This part joins a cutting spindle's mounting plate to a robot's tool flange.

Datum: the flange's axis and face. Across is u, toward the hose is v.

- Flange: ISO 9409-1-160-11-M12, with eleven M12 threads and one 12 mm dowel on a 160 mm circle, 30° apart, the dowel at u +80, v 0. A centring ring, 100 mm across, must be held 10 mm deep in this part.
- Spindle plate: lies flat on the other side; M12 screws at u ±88, v −169 and +190; 10 mm dowels at v −160 and +170 on the middle line.
- The spindle head weighs 80 kg, with its line 158 mm from the flange. The tool's tip, 410 mm along that line, takes 500 N in any direction.
- The head must come back to the same place after removal.
- Wet, with marble grit.
- Its mass counts against the robot's payload.
- Need: 40 a year.

The head's weight makes 80 × 9.81 × 0.158 = 124 Nm and the cut up to 500 × 0.44 = 220 Nm. Both are modest for a bolted plate, so low mass decides: aluminium 6061-T6, milled from plate in two set-ups and anodised.

Thickness follows from the screws. The flange screws must vanish below the upper face, because the spindle plate covers them. Sinking them 13 mm hides a 12 mm head and leaves 17 mm of metal under it, which makes 30 mm. The same 30 mm holds M12 threads 23 mm deep without breaking through.

The outline, 220 × 408 mm, puts at least 19 mm between screw centres and the edge. The bore for the ring is 10 mm deep and sets the centre, and the flange's dowel sets the angle. Two reamed holes hold the dowels for the spindle plate.

The part in OpenSCAD (millimetres):

```openscad
/* Adapter plate. */

$fn = 96;
EPS = 0.01;

LEAD_IN = 0.8;
PITCH = 1.75;       // M12
TAP_DRILL = 10.2;   // M12
CLEAR = 13.5;       // M12

// ISO 9409-1-160-11-M12
TOOL_POINTS = circle_of(12, 160);
TOOL_DOWEL = TOOL_POINTS[0];
TOOL_SCREWS = [for (k = [1:11]) TOOL_POINTS[k]];
TOOL_PILOT = 100;
PILOT_DEPTH = 10;
SCREW_SEAT = 17;

ADAPTER_T = 30;
HEAD_LOW = [-110, -188];
HEAD_HIGH = [110, 220];
HEAD_R = 10;
PLATE_SCREWS = [for (x = [-88, 88], y = [-169, 190]) [x, y]];
PLATE_DOWELS = [[0, -160], [0, 170]];

// Points on a bolt circle, evenly spaced.
function circle_of(count, d) =
    [for (k = [0:count - 1]) d / 2 * [cos(360 * k / count), sin(360 * k / count)]];

// Round cuts of one diameter, between two levels.
module holes(points, d, floor, top) {
    for (p = points)
        translate([p[0], p[1], floor])
            cylinder(d = d, h = top - floor);
}

module head() {
    linear_extrude(ADAPTER_T)
        translate(HEAD_LOW)
            offset(r = HEAD_R) offset(delta = -HEAD_R)
                square(HEAD_HIGH - HEAD_LOW);
}

// The pilot's seat, with a lead-in at its mouth.
module pilot() {
    r = TOOL_PILOT / 2;
    rotate_extrude($fn = 192)
        polygon([
            [0, -EPS],
            [r + LEAD_IN + EPS, -EPS],
            [r, LEAD_IN],
            [r, PILOT_DEPTH],
            [0, PILOT_DEPTH]
        ]);
}

difference() {
    head();

    // tool side
    pilot();
    holes([TOOL_DOWEL], 12, -EPS, 14);

    // plate dowels
    holes(PLATE_DOWELS, 10, ADAPTER_T - 12, ADAPTER_T + EPS);

    // tool screws, with sunk heads
    holes(TOOL_SCREWS, 20, SCREW_SEAT, ADAPTER_T + EPS);
    holes(TOOL_SCREWS, CLEAR, -EPS, SCREW_SEAT + EPS);

    // tapped holes for the plate screws
    holes(PLATE_SCREWS, 12, ADAPTER_T - 23, ADAPTER_T + EPS);
    holes(PLATE_SCREWS, TAP_DRILL, ADAPTER_T - 23 - 2 * PITCH, ADAPTER_T - 23 + EPS);
}
```
